The visible body of a premium desk gadget's tilting head holds an electronics stack and hinges on a 40 mm glass cube; from the cube's upright axis and the head's underside (y rearward), the hinge axis lies at y −18, z −1.9. A fixed knuckle 7.4 mm across needs x ±10 free, its stop wings reach x ±11.8 and must meet the body 0.5 mm off the axis at 90 degrees open, and two 3.98 mm shafts end flush at x ±20, held from below by M2 cone-point screws at x ±16.7. The stack, 49.8 mm wide, y −13.2 to 23.4, enters from below 0.6 mm further forward and slides back, so that its USB-C socket enters the rear wall. A plate as wide, y −14.2 to 23.4 and flush with the underside, clamps it upward at its corners at z 5.4, under a flush 1.5 mm cover with its top at z 27; the stack carries a 23 × 7 mm antenna at y 1.5, z 25.2 that wants 10 mm free of metal at its sides, a USB-C mouth at y 24, z 15.65 (plug body 12.35 × 6.5 mm), a reset switch at x −10.4 and a spring finger that grounds the body, bearing on the inner face of the rear wall at x −6.45, z 18; 1,000 a year.

Looks and threads that carry the hinge point to metal, and 1,000 a year to milling: 6061-T6 from 50 × 35 mm flat bar, tumbled and anodised black. Anodising insulates, so a patch 3 mm across is masked and stays bare where the grounding finger bears.

The box is 53 × 42.5 × 27 mm with 1.5 mm walls. The hinge barrel grows out of its lower front edge. Its 4 mm bore is made in the solid, before the 20 mm notch is cut, so both knuckles stay in line. Reliefs to x ±13.3 make room for the wings and form the stop faces.

Metal would blind the antenna, so the top is an opening of 45.8 × 35.3 mm, 11 mm or more from it all round. A ledge 2 mm wide and 1 mm thick carries the cover inside a 1.6 mm rim.

Four corner bosses at z 5.4 take M2 screws. Above the hinge the front wall is undercut to 1.5 mm. The rear wall has a 9.8 × 4.1 mm port in a 13.2 × 7.3 mm recess for the plug, and a pinhole for the reset switch.

The part in build123d (millimetres):

```python
"""Head shell."""

from build123d import *

CUBE = 40
HEAD_Z = 46.5
HEAD_W = 53
HEAD_H = 27
FRONT_Y = -17.5
REAR_Y = 25
CORNER_R = 5
EDGE = 0.8
WALL = 1.5
SEAT_Z = 5.4  # faces of the corner bosses
BOSS_CUT = 10  # legs of the corner bosses
POCKET_R = 4.2
UNDERCUT_R, UNDERCUT_X, UNDERCUT_H = 8, 9.5, 19  # thins the front wall above the hinge sill
COVER_T, RIM = 1.5, 1.6  # the plastic top cover, let in flush inside the rim
LEDGE_W, LEDGE_T, OPENING_DEPTH = 2, 1, 4  # its ledge, and the opening for the radio
AXIS_Y = -18
AXIS_Z = 44.6
BARREL_D = 7.4
HINGE_L = CUBE
NOTCH_W = 20
NOTCH_TOP = 4.7  # above the axis
BLEND_R = 0.5
BORE_D, MOUTH = 4, 0.25  # in the outer knuckles; its chamfer is the ring round the shaft's head
LEAD_IN = 0.3
OUTER_EDGE_FROM = 135
WING_Z = -0.5
RELIEF_X, RELIEF_R = 13.3, 1.3  # room for the wings in the outer knuckles
SET_SCREW = 2
SET_X = 16.7
PLATE_SCREW = 2
TAP_DRILL, TAP_DEPTH, TAP_DRILL_DEPTH = 1.6, 4.2, 5.4
BOARD_Z, BOARD_T = 13, 1
PORT_H = 1.65  # socket and reset switch above the board
USB_HOLE_W, USB_HOLE_H, USB_HOLE_R = 9.8, 4.1, 1.6
PLUG_W, PLUG_H, PLUG_R, PLUG_DEPTH = 13.2, 7.3, 2, 0.9  # clears the 12.35 x 6.5 body of a USB Type-C plug
RESET_AT, RESET_HOLE = (-10.4, 21), 1.2  # reset switch behind a pinhole
BARREL_R = BARREL_D / 2
DROP = HEAD_Z - AXIS_Z  # axis below the head's underside
HEAD_Y, HEAD_L = (FRONT_Y + REAR_Y) / 2, REAR_Y - FRONT_Y
INNER_X, INNER_Y, INNER_R = HEAD_W / 2 - WALL, REAR_Y - WALL, CORNER_R - WALL
SILL_Y = AXIS_Y + BARREL_R
COVER_Z = HEAD_H - COVER_T
ROOF_Z = COVER_Z - LEDGE_T
SCREWS = [(s * (INNER_X - INNER_R), y) for s in (-1, 1) for y in (SILL_Y + INNER_R, INNER_Y - INNER_R)]
BOARD_TOP = BOARD_Z + BOARD_T
PORT_Z = BOARD_TOP + PORT_H
UP = (Align.CENTER, Align.CENTER, Align.MIN)
DOWN = (Align.CENTER, Align.CENTER, Align.MAX)


def octagon(half, front, rear, cut):
    """Corners of a rectangle with its four corners cut at 45 degrees, anticlockwise."""
    right = [(half - cut, front), (half, front + cut), (half, rear - cut), (half - cut, rear)]
    return right + [(-x, y) for x, y in reversed(right)]


def barrel_edge(x, outward, size, start, end):
    """What a chamfer takes off the barrel's end at x, between two angles from the rear."""
    with BuildPart() as edge:
        with BuildSketch(Plane.XY.rotated((start, 0, 0))):
            with BuildLine():
                Polyline((x + outward * size, BARREL_R - 2 * size), (x + outward * size, BARREL_R + size), (x - outward * 2 * size, BARREL_R + size), close=True)
            make_face()
        revolve(axis=Axis.X, revolution_arc=end - start)
    return edge.part


axis = Plane(origin=(0, AXIS_Y, -DROP), x_dir=(0, 1, 0), z_dir=(1, 0, 0))
rear = Plane(origin=(0, REAR_Y, PORT_Z), x_dir=(1, 0, 0), z_dir=(0, -1, 0))
with BuildPart() as shell:
    with BuildSketch():
        with Locations((0, HEAD_Y)):
            RectangleRounded(HEAD_W, HEAD_L, CORNER_R)
    extrude(amount=HEAD_H)
    levels = shell.edges().group_by(Axis.Z)
    chamfer(levels[0] + levels[-1], EDGE)

    # Barrel, blended into the front face
    with BuildSketch(axis):
        Circle(BARREL_R)
        Rectangle(BARREL_R, BARREL_R + BLEND_R, align=(Align.MIN, Align.MIN))
        with Locations((0, BARREL_R + BLEND_R)):
            Circle(BLEND_R, mode=Mode.SUBTRACT)
    extrude(amount=HINGE_L / 2, both=True)
    with BuildSketch(axis):
        Circle(BORE_D / 2)
    extrude(amount=HINGE_L / 2, both=True, mode=Mode.SUBTRACT)

    # Notch for the middle knuckle; the reliefs beside it give the open stop
    with Locations((0, AXIS_Y, NOTCH_TOP - DROP)):
        Box(NOTCH_W, 2 * BARREL_D, 2 * BARREL_D, align=DOWN, mode=Mode.SUBTRACT)
    with BuildSketch():
        with Locations((0, AXIS_Y + WING_Z + BARREL_R)):
            RectangleRounded(2 * RELIEF_X, BARREL_D, RELIEF_R)
    extrude(amount=-BARREL_D, mode=Mode.SUBTRACT)

    # Each outer knuckle: chamfers on both ends and on the bore's mouth, and a tapped hole for the set screw
    for side in (-1, 1):
        with Locations((0, AXIS_Y, -DROP)):
            add(barrel_edge(side * HINGE_L / 2, side, LEAD_IN, OUTER_EDGE_FROM, 360), mode=Mode.SUBTRACT)
            add(barrel_edge(side * NOTCH_W / 2, -side, LEAD_IN, OUTER_EDGE_FROM, 270), mode=Mode.SUBTRACT)
        with Locations(Location((side * HINGE_L / 2, AXIS_Y, -DROP), (0, side * 90, 0))):
            Cone(BORE_D / 2, BORE_D / 2 + MOUTH, MOUTH, align=DOWN, mode=Mode.SUBTRACT)
        with Locations((side * SET_X, AXIS_Y, -DROP)):
            Cylinder(SET_SCREW / 2, BARREL_D, align=DOWN, mode=Mode.SUBTRACT)

    # Rebate for plate and carrier, and the room above it
    with BuildSketch():
        with Locations((0, (SILL_Y + INNER_Y) / 2)):
            RectangleRounded(2 * INNER_X, INNER_Y - SILL_Y, INNER_R)
    extrude(amount=SEAT_Z, mode=Mode.SUBTRACT)
    with BuildSketch(Plane.XY.offset(SEAT_Z)) as room:
        Polygon(*octagon(INNER_X, SILL_Y, INNER_Y, BOSS_CUT), align=None)
        fillet(room.vertices(), POCKET_R)
    extrude(amount=ROOF_Z - SEAT_Z, mode=Mode.SUBTRACT)
    with BuildSketch(Plane.XY.offset(ROOF_Z)):
        with Locations((0, FRONT_Y + WALL + UNDERCUT_R)):
            SlotCenterToCenter(2 * UNDERCUT_X, 2 * UNDERCUT_R)
    extrude(amount=-UNDERCUT_H, mode=Mode.SUBTRACT)

    # Rebate for the top cover, and the opening inside its ledge
    for inset, radius, depth in ((RIM, CORNER_R - RIM, COVER_T), (RIM + LEDGE_W, POCKET_R, OPENING_DEPTH)):
        with BuildSketch(Plane.XY.offset(HEAD_H)):
            with Locations((0, HEAD_Y)):
                RectangleRounded(HEAD_W - 2 * inset, HEAD_L - 2 * inset, radius)
        extrude(amount=-depth, mode=Mode.SUBTRACT)

    # Tapped holes for the plate screws
    with Locations(*[(x, y, SEAT_Z) for x, y in SCREWS]):
        Cylinder(PLATE_SCREW / 2, TAP_DEPTH, align=UP, mode=Mode.SUBTRACT)
        Cylinder(TAP_DRILL / 2, TAP_DRILL_DEPTH, align=UP, mode=Mode.SUBTRACT)

    # Rear wall: USB Type-C port and reset pinhole
    with BuildSketch(rear):
        RectangleRounded(PLUG_W, PLUG_H, PLUG_R)
    extrude(amount=PLUG_DEPTH, mode=Mode.SUBTRACT)
    with BuildSketch(rear):
        RectangleRounded(USB_HOLE_W, USB_HOLE_H, USB_HOLE_R)
        with Locations((RESET_AT[0], 0)):
            Circle(RESET_HOLE / 2)
    extrude(amount=WALL, mode=Mode.SUBTRACT)

result = shell.part
```
